- Holds the bearings of an upright, hollow spindle on which a kiosk figure's head turns.
- Datum: top of the steel plate that it stands on, on the neck's axis.
- Plate: bore 35, four countersunk M3 x 10 screws from below on a 46 circle, 6 of each above the datum.
- Bearings: two 6805 (25 x 37 x 7) with a 20 spacer between their outer rings, from 0 to 34 up. The outer rings, 33 inside, must be held both ways.
- Gear wheel on the spindle: underside 38 up.
- A hardened pin, 4 x 16, stands 22 ahead of the axis and reaches 44 up; it stops the wheel with up to 440 N, when someone pushes the turned head.
- Another housing's wall is 28 behind the axis.
- Load: 100 N on the head, 237 up, which puts 865 N on the upper bearing.
- 40 a year.

With bearings this close together, any misalignment between the seats binds the neck. Both are therefore one bore, 37 M7 and 34 deep, cut in a single chucking from below.

A lip 2 thick closes the top. Its mouth is 33.5, so it bears on the outer ring alone. The plate's smaller bore holds the stack from underneath, and the housing needs no retaining ring. At 36 high it stays 2 clear of the wheel.

The outside is 54. That leaves 3 between the bore and the M3 threads, and 1 to the next housing. The holes are blind, 12 deep, with 9 of thread.

The stop pin's hole is reamed 0.02 under size and 9 deep, for half the pin. Only 1.5 of wall separates it from the upper seat, so the pin goes in before the bearing.

Aluminium 6061, turned from bar, is light and holds the fit; 865 N spreads over a 7 wide seat.

The part in FreeCAD (millimetres):

```python
"""Neck housing."""

import math
import FreeCAD as App
import Part
from FreeCAD import Vector

LEAD_IN = 0.5
PIN_PRESS = 0.02
RING_PRESS = 0.01
TURN_BEARING = (25, 28.8, 37, 7)
NECK_HOUSING_D, NECK_HOUSING_L, NECK_HOUSING_LIP, NECK_HOUSING_MOUTH, NECK_HOUSING_CIRCLE = 54, 36, 2, 33.5, 46
STOP_PIN_D = 4
TURN_STOP_R = 22


def sin(degrees):
    return math.sin(math.radians(degrees))


def cos(degrees):
    return math.cos(math.radians(degrees))


def polar(r, angles):
    return [(r * cos(a), r * sin(a)) for a in angles]


def turned(profile):
    """Revolves an outline of (diameter, z) corners about the z axis."""
    points = [Vector(d / 2, 0, z) for d, z in profile]
    outline = Part.Face(Part.makePolygon(points + points[:1]))
    return outline.revolve(Vector(0, 0, 0), Vector(0, 0, 1), 360)


DIAGONALS = (45, 135, 225, 315)
BEARING_SPAN = NECK_HOUSING_L - NECK_HOUSING_LIP
NECK_HOUSING_SCREWS = polar(NECK_HOUSING_CIRCLE / 2, DIAGONALS)
TURN_STOP = [(TURN_STOP_R, 0)]
DRILL_POINT = 0.3  # length of a 118 degree point, in diameters


def blind_holes(part, points, z, way, d, depth, core=None):
    """Drilled holes with their points, going way into the part; a tapped one runs on at its core size."""
    drill_d = core or d
    for x, y in points:
        place = Vector(x, y, z)
        if core is not None:
            part = part.cut(Part.makeCylinder(d / 2, depth - d, place, way))
        part = part.cut(Part.makeCylinder(drill_d / 2, depth, place, way))
        part = part.cut(Part.makeCone(drill_d / 2, 0, DRILL_POINT * drill_d, place + way * depth, way))
    return part


BEARING_SEAT_D = TURN_BEARING[2] - RING_PRESS
NECK_HOUSING_INSIDE = [(TURN_BEARING[2] + 1, 0), (BEARING_SEAT_D, LEAD_IN), (BEARING_SEAT_D, BEARING_SPAN), (NECK_HOUSING_MOUTH, BEARING_SPAN), (NECK_HOUSING_MOUTH, NECK_HOUSING_L)]
NECK_HOUSING_OUTSIDE = [(NECK_HOUSING_D - 1, 0), (NECK_HOUSING_D, LEAD_IN), (NECK_HOUSING_D, NECK_HOUSING_L)]
TAPPED_DEPTH, M3_CORE, STOP_PIN_DEPTH = 12, 2.5, 9

housing = turned([*NECK_HOUSING_OUTSIDE, *NECK_HOUSING_INSIDE[::-1]])  # seat 37 M7
housing = blind_holes(housing, NECK_HOUSING_SCREWS, 0, Vector(0, 0, 1), 3, TAPPED_DEPTH, M3_CORE)
housing = blind_holes(housing, TURN_STOP, NECK_HOUSING_L, Vector(0, 0, -1), STOP_PIN_D - PIN_PRESS, STOP_PIN_DEPTH)

result = housing
Part.show(result)
```
